- Lies under the screw heads that hold a miniature guide rail through a 7 mm aluminium wall, and spreads their load.
- Screws: M3 button heads, 5.7 mm across, four in a row at 15 mm spacing.
- Wall: flat and anodised, with 3.4 mm holes. A fifth screw, 15 mm beyond the row, bears on the wall itself and must stay clear.
- It is in plain view, above a wafer's edge, so it must have no burrs or loose flakes.
- 120 a year.

A button head bears on only a narrow ring round its 3.4 mm hole. One common strip replaces four loose washers, which could drop on a wafer during service.

I cut it by laser from 1 mm 5052 sheet, 57 × 16 mm, with four 3.4 mm holes at 15 mm spacing. The ends reach 6 mm past the outer holes, so the fifth screw's head stays 6 mm clear. The corners are rounded to 2 mm.

Tumbling takes off the burrs, and black anodising seals the surface. At 120 a year a stamping die would never pay, and the laser needs no tooling.

The model, in CadQuery:

```python
"""Rail strip. It spreads the load of the rail's screws."""

import cadquery as cq

CLEAR = {2: 2.4, 3: 3.4, 4: 4.5, 6: 6.6, 8: 9}
RAIL_Y = -182
RAIL_PITCH = 15
RAIL_HOLES = [RAIL_Y + k * RAIL_PITCH for k in range(-2, 3)]
STRIP = (16, 1, 57)

w, t, l = STRIP
strip = (
    cq.Workplane("XY")
    .box(l, w, t, centered=(True, True, False))
    .edges("|Z")
    .fillet(2)
    .faces(">Z")
    .workplane(origin=(0, 0, t))
    .rarray(RAIL_PITCH, 1, len(RAIL_HOLES) - 1, 1)
    .hole(CLEAR[3])
)

result = strip
```
